Under the lowest tray of a serving robot lies the battery, and this part closes the opening above it. Datum: the opening's centre; x across, y to the rear.
- Opening: 213.2 × 241.2 mm, corners of 34.6 mm radius, in a 3 mm deck. The top must lie level with the deck, as a 2 mm mat covers both.
- It rests on a gasketed frame that leaves 198 mm unsupported across x, and is held by M4 countersunk screws into nuts at (±90, ±78).
- Staff lift it with one finger. A cup of 34 mm bore with a 46 mm flange, glued on below at (0, 76), keeps spills out there.
- Load: 50 N in the middle.
- 20 a year.

A lid level with a 3 mm deck can be a plain sheet about as thick, if that is stiff enough without ribs. Aluminium 3.04 mm thick is. If a strip 100 mm wide takes the 50 N over 198 mm, it bends by 0.5 mm at 16 MPa. A plastic lid of this thickness would sag many times as much.

It is laser-cut, and only the screw holes are drilled and countersunk.

- At 212 × 240 mm with 34 mm corners it leaves a 0.6 mm seam all round.
- Countersinks 9.2 mm wide bring the screw heads below the mat.
- The finger hole is 22 mm across and lies over the cup, near the rear edge, where a pull tips the lid up.

Bare aluminium needs no paint under the mat.

The part in build123d (millimetres):

```python
"""Deck hatch."""

from build123d import *

CLEAR = {2: 2.4, 2.5: 2.9, 3: 3.4, 4: 4.5, 5: 5.5, 6: 6.6}
HATCH, HATCH_Y, HATCH_T, HATCH_SCREWS = (212, 240, 34), 70, 3.04, (180, 156)  # under the deck's mat, for the battery
GRIP_Y = 146
GRIP_D = 22
SIDES = (1, -1)
CUT = Mode.SUBTRACT


def grid(w, h):
    return [(x * w / 2, y * h / 2) for x in SIDES for y in SIDES]


COUNTERSINK = 9.2

with BuildPart() as hatch:
    with BuildSketch():
        RectangleRounded(*HATCH)
        with Locations((0, GRIP_Y - HATCH_Y)):
            Circle(GRIP_D / 2, mode=CUT)
    extrude(amount=HATCH_T)
    with Locations(*[(*at, HATCH_T) for at in grid(*HATCH_SCREWS)]):
        CounterSinkHole(CLEAR[4] / 2, COUNTERSINK / 2, HATCH_T, 90)

result = hatch.part
```
